- Job: hold a robot's sensor deck at a fixed height above its bottom plate. Four are used per robot, at the corners of a 150 × 190 mm rectangle.
- Datum: top face of the bottom plate, which is 5 mm thick. The deck's underside is 163 mm above it; the deck is 4 mm thick.
- Both plates have a 6.6 mm hole on the post's axis. Another post stands on the deck, on the same axis.
- Room: two of the four pass through an 18 mm hole in a tray 84 mm up.
- Load: 35 kg sits above. If two posts take it all, each carries 172 N. Hard braking adds 20 N sideways at the top.
- Indoors, sometimes damp.
- 4,000 a year.

The post is a spacer that must also stop its own screws from turning it. Hexagon bar does that: a spanner holds it anywhere, and no flats need milling.

Size comes from the 18 mm hole. Bar 14 mm across flats measures 16.2 over its corners and passes. Taken as a cantilever, 20 N × 163 mm gives 3.3 N m, about 12 MPa at the bored end, so strength is no issue. The wide end face matters more, because it keeps the deck square.

Both ends are faced to 163 mm and tapped M6, which suits the 6.6 mm holes. The thread runs 16 mm deep in a hole drilled to 20, leaving room for the tap's lead. Both ends are alike, so the post cannot be fitted upside down.

Free-cutting steel 11SMnPb30 suits a part that is all facing, drilling and tapping. Tumbling takes off the burrs, and 8 µm of zinc protects it from damp.

The part in CadQuery (millimetres):

```python
"""Lower post."""

import math
import cadquery as cq


def tan(degrees):
    return math.tan(math.radians(degrees))


PITCH = {3: 0.5, 4: 0.7, 5: 0.8, 6: 1, 8: 1.25, 10: 1.5}
SLOT_Z = 238
PLATE_Z = 66
PLATE_T = 5
FLOOR_Z = PLATE_Z + PLATE_T
DECK_T = 4
LIDAR_DECK_Z = SLOT_Z - DECK_T
POST_AF = 14


def bore_depth(size):
    return 3 * size + 2


def tapped_bore(size):
    """A blind tapped hole down from z = 0, with the drill's point."""
    core = (size - PITCH[size]) / 2
    depth = bore_depth(size)
    return (
        cq.Workplane("XZ")
        .polyline([(0, 0), (size / 2, 0), (size / 2, 4 - depth), (core, 4 - depth), (core, -depth), (0, -depth - core * tan(31))])
        .close()
        .revolve(360, (0, 0, 0), (0, 1, 0))
    )


POST_L = LIDAR_DECK_Z - FLOOR_Z
across = POST_AF
length = POST_L
size = 6

bore = tapped_bore(size)

result = (
    cq.Workplane("XY")
    .polygon(6, across / math.cos(math.radians(30)))
    .extrude(length)
    .cut(bore.translate((0, 0, length)))
    .cut(bore.rotate((0, 0, 0), (1, 0, 0), 180))
)
```
